This is the top of a 550 x 330 mm coater cabinet, on which ink and solvent may spill and a hand may lean with 50 N; 150 are built a year. From the middle of its upper face, two bridge legs, 10 x 10 mm at this level, travel 400 mm about x 14 at y ±125, and a heated bed of 365 x 200 mm, also centred on x 14, stands 2 mm above with a 4 mm wide sponge seal under its rim. Up to the bed come posts of 10 mm (x 14 ±163.5, y ±60), M5 screws (x 14 ±174, y ±60), a 22 mm vacuum boss (x -126, y 0) and wiring (x -155 to 95, y 73 to 94), while a probe lead goes down at x 248, y 30; the cabinet's long walls end 8.5 mm below the upper face, and foam pads on two bars at y ±60 bear the middle. A bracket 290 mm long, welded under each short end, takes four M4 screws through the cabinet's side. Under each slot for a leg go a strip brush, glued to the deck, and a drained gutter of 428 x 24 mm.

The deck must shed spills and bear a hand although two long slots cut it nearly into three. It is 1.5 mm DC01, laser-cut, bent and powder-coated.

Each slot is 414 x 11.5 mm: 400 mm of travel, the 10 mm leg and 2 mm at each end, with 0.75 mm on either side of the leg. The openings for posts, screws, vacuum and wiring all lie inside the bed's sponge seal, so a spill on the deck doesn't reach them. Only the slots and the probe's 10 mm hole lie outside it. What gets past a slot's brush falls into the gutter, which is 7 mm longer than the slot at each end and wider on both sides; without the gutters it would fall on mains wiring. The probe's grommet stands 1.5 mm proud and so holds back a thin spill only.

Outside each slot a strip only 34 mm wide remains. The 8 mm lip along its edge raises the strip's second moment of area from 34 x 1.5³ / 12 = 10 mm⁴ to about 170 mm⁴; flat, it would sag many times as far under a hand. The lip ends 0.5 mm above the wall. All four lips stop 3 mm short of the corners, so they bend without meeting.

The part in CadQuery (millimetres):

```python
"""Deck."""

import cadquery as cq

CAB_L = 550
CAB_W = 330
DECK_T, DECK_LIP = 1.5, 8
STROKE = 400
BEARER_Y = 60
BED_X = 14
PORT_X = -140
PORT_BOSS_D = 22
POST_CUT = (21, 12)
POST_CUT_X = 168
WIRING_CUT_AT = (-44, 83.5)
WIRING_CUT = (252, 23, 5)
PROBE_GROMMET_AT = (234, 30)
PROBE_GROMMET = (10, 4)
LEG_Y = 125
LEG_T = 10
WAIST_L = 10
DECK_SLOT = (STROKE + WAIST_L + 4, LEG_T + 1.5, 3)


def folded(plane, t, across, lip):
    """Section of sheet bent at a radius of its thickness, with a lip down each side."""
    return (
        cq.Workplane(plane)
        .moveTo(across, -lip)
        .lineTo(across, -2 * t)
        .tangentArcPoint((across - 2 * t, 0), relative=False)
        .lineTo(-across + 2 * t, 0)
        .tangentArcPoint((-across, -2 * t), relative=False)
        .lineTo(-across, -lip)
        .lineTo(-across + t, -lip)
        .lineTo(-across + t, -2 * t)
        .tangentArcPoint((-across + 2 * t, -t), relative=False)
        .lineTo(across - 2 * t, -t)
        .tangentArcPoint((across - t, -2 * t), relative=False)
        .lineTo(across - t, -lip)
        .close()
    )


def rounded_cutter(points, length, width, radius):
    """Blocks with rounded corners, placed from the middle of the bed."""
    return (
        cq.Workplane("XY", origin=(BED_X, 0, 0))
        .pushPoints(points)
        .box(length, width, 4 * DECK_T)
        .edges("|Z")
        .fillet(radius)
    )


deck = folded("XZ", DECK_T, CAB_L / 2, DECK_LIP).extrude(CAB_W / 2 - 2 * DECK_T, both=True)
deck = deck.union(folded("YZ", DECK_T, CAB_W / 2, DECK_LIP).extrude(CAB_L / 2 - 2 * DECK_T, both=True))

deck = (
    deck.cut(rounded_cutter([(0, -LEG_Y), (0, LEG_Y)], *DECK_SLOT))
    .cut(rounded_cutter([WIRING_CUT_AT], *WIRING_CUT))
    .copyWorkplane(cq.Workplane("XY", origin=(BED_X, 0, 0)))
    .pushPoints([PROBE_GROMMET_AT])
    .circle(PROBE_GROMMET[0] / 2)
    .cutBlind(-DECK_T)
    .rarray(2 * POST_CUT_X, 2 * BEARER_Y, 2, 2)  # openings under the bed
    .slot2D(*POST_CUT)
    .cutBlind(-DECK_T)
    .pushPoints([(PORT_X, 0)])
    .circle(PORT_BOSS_D / 2 + 2)
    .cutBlind(-DECK_T)
)

result = deck
```
